- Four of these hold a toy vehicle's deck above its axle brackets. Each is clamped by an M3.5 bolt between flat steel faces with 4.2 mm holes.
- Two more sit loose on the driven axle, 3.5 mm in diameter, one on each side of the gearbox. Each fills a gap of 14.5 to 14.6 mm and needs 0.3 to 1 mm of end play there.
- A child tightening the bolt can pull it to about 600 N.
- On the axle it may turn at 150 rpm with no load.
- It should slide on from either end without searching for the hole.
- Indoor toy, visible, handled often.
- 180,000 a year.

At 180,000 a year a plain sleeve is cheapest moulded, and ABS gives a coloured part that needs no finishing.

The length comes from the axle: 14 mm in a 14.5 to 14.6 mm gap leaves 0.5 to 0.6 mm of end play.

The bore is 3.8 mm at its narrow end, 0.3 mm over both bolt and axle. One core pin forms it, so it widens by 0.6° a side to about 4.1 mm. The outside widens towards the same end, from 9.2 mm to 9.5 mm where the mould parts, so that the sleeve leaves the mould.

Chamfers of 0.3 mm at both ends of the bore guide the bolt in. The narrow end's outer edge has one too, while the wide end stays sharp because the mould parts there.

The narrow end has the least area under clamping. Between 4.4 and 8.6 mm diameter it offers 43 mm², so 600 N gives 14 MPa, about a third of what ABS bears.

The model, in CadQuery:

```python
"""Long spacer."""

import math
import cadquery as cq

CORE_DRAFT = 0.6
LEAD_IN = 0.3
SPACER_D, SPACER_BORE = 9.5, 3.8
LONG_SPACER = 14


def slope(angle):
    return math.tan(math.radians(angle))


length = LONG_SPACER

outer, inner, lean = SPACER_D / 2, SPACER_BORE / 2, length * slope(CORE_DRAFT)
section = (
    cq.Sketch()
    .polygon([(inner, 0), (outer - lean, 0), (outer, length), (inner + lean, length), (inner, 0)])
    .vertices("not >X")
    .chamfer(LEAD_IN)
    .reset()
)
tube = cq.Workplane("XZ").placeSketch(section).revolve(360, (0, 0, 0), (0, 1, 0))

result = tube
```
